The hand presses this cap to work a self-inking date stamp; it slides 17.5 mm down a frame 33 mm wide and 22.6 mm deep at its base, bowed to a 230 mm radius at front and back and drafted 0.6°, whose 1 mm high side rails span 14.4 mm overall. Measured up from the cap's lower edge, it drives a 3 mm rod at 5.8 mm, which sways 3.4 mm to the front or back since the cap may go on either way round, and it takes a 13 mm return spring (11.2 mm inside, 4.5 to 12.5 N) at 52.7 mm. At 5 mm of stroke it must lock against 6.8 N in a 3 mm wide notch in the frame's side, top edge at 34.5 mm, and let a 29.2 mm wide pad tray out at front or back, up to 25.8 mm; all through the stroke it must clear the band unit, 27.3 mm wide, which turns over about the rod and swings its wheels out at the front or back, up to 20.8 mm from the rod; people lean on it with 100 N, and 300,000 are needed a year within 50 x 32 mm.

I mould the cap in ABS, open downward, with side walls 1.4 to 2 mm thick and a 2.3 mm roof over the spring. Two legs remain between front and back cut-outs 32 mm wide and 29.3 mm high, which clear the tray and, being open at the bottom, let the band unit swing through. A bevel inside each cut-out's top edge pushes home a tray that stands out.

The rod runs in cross slots 3.2 mm high and 10.6 mm long, alike to front and back. Four thin ribs outside the frame's rails guide the cap, with 0.1 mm a side across the width and 0.15 mm front to back at the bottom of the stroke; the draft loosens it as it rises.

A separate lock button would add a piece and a spring. Instead, slits free a 12 mm wide button on two stems about 1.2 mm thick, and a piece of rib behind it is the barb. The return spring keeps the barb in its notch until the next press. Finger dishes 1 mm deep and short raised ridges give grip.

CAD program (build123d, mm):

```python
"""Cap."""

import math
import random
from build123d import *

PLAY = 0.2  # of moulded running fits
DRAFT = 0.6
ROOT_R = 0.4  # of inside corners
SLIT = 1  # round a sprung tongue
STROKE = 17.5
TYPE_REACH = 9.2  # from the pivot to the printing face
OVERTRAVEL = 0.6  # 0.3 goes in the rod's play, so that the type can reach 0.3 beyond the foot
PIVOT_Z = STROKE + TYPE_REACH - OVERTRAVEL
CAM_BOW = 3.4
CAM_PLAY = 0.6
SLOT_W = 3.2  # height of the cross slots
FOOT_T = 2.8
FRAME_W = 33
FRAME_D = 22.6
FRAME_BOW = 230
DECK_Z = 41.3
DECK_T = 1.5
RAIL_Y = 7.2
LEG_Z = FOOT_T + STROKE
CAP_W, CAP_D, CAP_H, CAP_DRAFT = 42.3, 28.4, 55, 1.3  # its back is like its front
CAP_BOW, CAP_CORNER, CAP_EDGE, ARCH_R = 95, 3.5, 2, 130
CAP_WALL, RIB_T = 2, 0.9
CAP_PLAY, RIB_PLAY = 0.15, 0.1  # a side, with the cap right down; the draft adds to it as the cap rises
CUTOUT_W, CUTOUT_H, CUTOUT_DRAFT, CUTOUT_CORNER, CUTOUT_BEVEL = 32, 29.3, 1.4, 1.8, 0.35
MOUTH_BEVEL, MOUTH_L = 0.8, 1.6  # inside the cut-out: it pushes a tray home that stands out
DISH_Z, DISH_R, DISH_DEPTH = 42.5, 43, 1
PANEL_W, GRAIN_PITCH, GRAIN_L, GRAIN_W, GRAIN_H, GRAIN_DRAFT = 32.6, 1.35, 1.1, 0.4, 0.12, 20
GRAIN_ROWS, DISH_GRAIN_L, DISH_RIM = (27, 18), 0.6, 0.05  # the grain is finer in the dish, and fades at its rim
LOCK_Z, LOCK_L, LOCK_W, BUTTON_H, STEM_X, STEM_SLIT = 12.5, 22, 12, 6, 20.2, 2
BARB_H = 3
BARB_PLAY = 0.4
SPRING_FITTED = 30.2
SPRING_Z = DECK_Z + DECK_T
BOSS_D, BOSS_H, BOSS_WALL, BOSS_LEAD = 10.6, 4, 1.1, 0.5


def tan(degrees):
    return math.tan(math.radians(degrees))


DISH_CENTRE = (CAP_D / 2 - DISH_Z * tan(CAP_DRAFT) + DISH_R - DISH_DEPTH, DISH_Z + DISH_R * tan(CAP_DRAFT))
STANDING = (Align.CENTER, Align.MIN)


def barrel(width, depth, bow, corner):
    """A plan with straight sides and a bowed front and back."""
    with BuildSketch() as plan:
        Rectangle(width, 2 * depth)
        for side in (1, -1):
            with Locations((0, side * (depth / 2 - bow))):
                Circle(bow, mode=Mode.INTERSECT)
        fillet(plan.vertices(), corner)
    return plan.sketch


def spring_boss():
    with BuildPart() as boss:
        with BuildSketch(Plane.XZ) as wall:
            with Locations(((BOSS_D - BOSS_WALL) / 2, 0)):
                Trapezoid(BOSS_WALL, BOSS_H, 90 - DRAFT, align=STANDING)
            chamfer(wall.vertices().group_by(Axis.Y)[-1].sort_by(Axis.X)[-1], BOSS_LEAD)
        revolve(axis=Axis.Z)
    return boss.part


def cross_slot():
    """The rod sways in it to the front or back during the stroke; it serves with the cap on either way round"""
    with BuildSketch(Plane.YZ) as slot:
        with Locations((0, PIVOT_Z - LEG_Z + PLAY / 2)):
            SlotCenterToCenter(2 * CAM_BOW + CAM_PLAY, SLOT_W)
    return slot.sketch


def lock_relief():
    """It frees a button on two thin stems, and leaves a piece of the middle rib behind it as the barb. The return spring's load
    on the barb bends the stems inward and keeps it in its notch; a press on the cap lets it spring out"""
    with BuildPart() as relief:
        with BuildSketch(Plane.YZ.offset(FRAME_W / 2 - PLAY)) as slits:
            with Locations((0, LOCK_Z)):
                Rectangle(LOCK_W + 2 * SLIT, LOCK_L + SLIT, align=STANDING)
                Rectangle(LOCK_W, LOCK_L, align=STANDING, mode=Mode.SUBTRACT)
                Rectangle(STEM_SLIT, LOCK_L - BARB_H, align=STANDING)
            fillet(slits.vertices(), ROOT_R)
        extrude(amount=CAP_W)
        with BuildSketch(Plane.YZ.offset(STEM_X)), Locations((0, LOCK_Z)):
            Rectangle(LOCK_W + SLIT, LOCK_L - BUTTON_H, align=STANDING)
        extrude(amount=CAP_W)
    return relief.part


def ridge(length):
    """Half of it lies in the wall."""
    with BuildPart() as raised:
        with BuildSketch(Plane.XY.offset(-GRAIN_H)):
            Rectangle(GRAIN_W, length)
        extrude(amount=2 * GRAIN_H, taper=GRAIN_DRAFT)
    return raised.part


def grain(shell):
    """The grip of the front panel, up over its rounded edge: short ridges that lie every way, between two fine borders."""
    def top(x):
        return CAP_H - ARCH_R + math.sqrt(ARCH_R ** 2 - x * x)

    def on_panel(x, z):
        point, normal = shell.find_intersection_points(Axis((x, -CAP_D, z), (0, 1, 0)))[0]
        return Plane(point, x_dir=Vector(0, 0, 1).cross(normal), z_dir=normal)

    scatter, coarse, fine, foot = random.Random(1), ridge(GRAIN_L), ridge(DISH_GRAIN_L), CUTOUT_H + GRAIN_PITCH
    ridges = [on_panel(x, (top(x) - CAP_EDGE + foot) / 2) * ridge(top(x) - CAP_EDGE - foot) for x in (-PANEL_W / 2, PANEL_W / 2)]
    for spot in HexLocations(GRAIN_PITCH / 2, *GRAIN_ROWS):
        x, z = spot.position.X, spot.position.Y + (CUTOUT_H + CAP_H) / 2
        oval = math.sqrt((x * x / CAP_BOW + (z - DISH_Z) ** 2 / DISH_R) / (2 * DISH_DEPTH))  # 1 on the dish's rim
        if foot - GRAIN_L / 2 < z < top(x) - GRAIN_L / 2 and abs(oval - 1) > DISH_RIM:
            ridges.append(on_panel(x, z) * Rot(Z=scatter.uniform(0, 180)) * (fine if oval < 1 else coarse))
    return ridges


def arch(radius):
    with BuildSketch(Plane.XZ) as top:
        with Locations((0, CAP_H - ARCH_R)):
            Circle(radius)
    return top.sketch


fit, rib_fit = (play - FOOT_T * tan(DRAFT) for play in (CAP_PLAY, RIB_PLAY))  # from the frame's plan to the cap's mouth
seat_z = SPRING_Z + SPRING_FITTED - LEG_Z
with BuildPart() as room:
    with BuildSketch():
        add(barrel(CAP_W - 2 * CAP_WALL, FRAME_D + 2 * fit, FRAME_BOW, CAP_CORNER - CAP_WALL))
        # four guide ribs, and two middle ones that bear on the rod at both ends of the stroke
        with GridLocations(FRAME_W + 2 * (rib_fit + CAP_WALL), 2 * (RAIL_Y + fit) + RIB_T, 2, 2):
            Rectangle(2 * CAP_WALL, RIB_T, mode=Mode.SUBTRACT)
        with GridLocations(FRAME_W + 2 * (BARB_PLAY + CAP_WALL), 0, 2, 1):
            Rectangle(2 * CAP_WALL, RIB_T, mode=Mode.SUBTRACT)
    extrude(amount=seat_z)
    draft(room.faces().filter_by(Plane.XY, reverse=True), Plane.XY, DRAFT)
    extrude(arch(ARCH_R - CAP_WALL), amount=CAP_D, both=True, mode=Mode.INTERSECT)
    with Locations(Location((0, 0, seat_z), (180, 0, 0))):
        add(spring_boss(), mode=Mode.SUBTRACT)
with BuildPart() as cap:
    with BuildSketch():
        add(barrel(CAP_W, CAP_D, CAP_BOW, CAP_CORNER))
    extrude(amount=CAP_H + 1, taper=CAP_DRAFT)
    extrude(arch(ARCH_R), amount=CAP_D, both=True, mode=Mode.INTERSECT)
    fillet(cap.faces().sort_by(Axis.Z)[-1].edges(), CAP_EDGE)
    # finger dishes
    with BuildSketch(Plane.YZ):
        with Locations(DISH_CENTRE, (-DISH_CENTRE[0], DISH_CENTRE[1])):
            Circle(DISH_R)
    extrude(amount=CAP_W, both=True, mode=Mode.SUBTRACT)
    ridges = grain(cap.part)
    # cut-out between the legs
    with BuildSketch(Plane.XZ) as cutout:
        Trapezoid(CUTOUT_W, CUTOUT_H, 90 - CUTOUT_DRAFT, align=STANDING)
        fillet(cutout.vertices().group_by(Axis.Y)[-1], CUTOUT_CORNER)
    extrude(amount=CAP_D, both=True, mode=Mode.SUBTRACT)
    rim = [e for e in cap.edges(Select.LAST) if abs(e.center().Y) > FRAME_D / 2 and e.center().Z > 1 and abs(e.center().X) < CUTOUT_W / 2]
    chamfer(rim, CUTOUT_BEVEL)
    add(room.part, mode=Mode.SUBTRACT)
    lintels = [f for f in cap.faces().filter_by(Plane.XY) if abs(f.center().Z - CUTOUT_H) < PLAY]
    for lintel in lintels:
        chamfer(min(lintel.edges(), key=lambda e: abs(e.center().X) + abs(e.center().Y)), MOUTH_BEVEL, MOUTH_L, reference=lintel)
    extrude(cross_slot(), amount=CAP_W, both=True, mode=Mode.SUBTRACT)
    add(lock_relief(), mode=Mode.SUBTRACT)
    add([Rot(Z=turn) * one for one in ridges for turn in (0, 180)])

result = cap.part
```
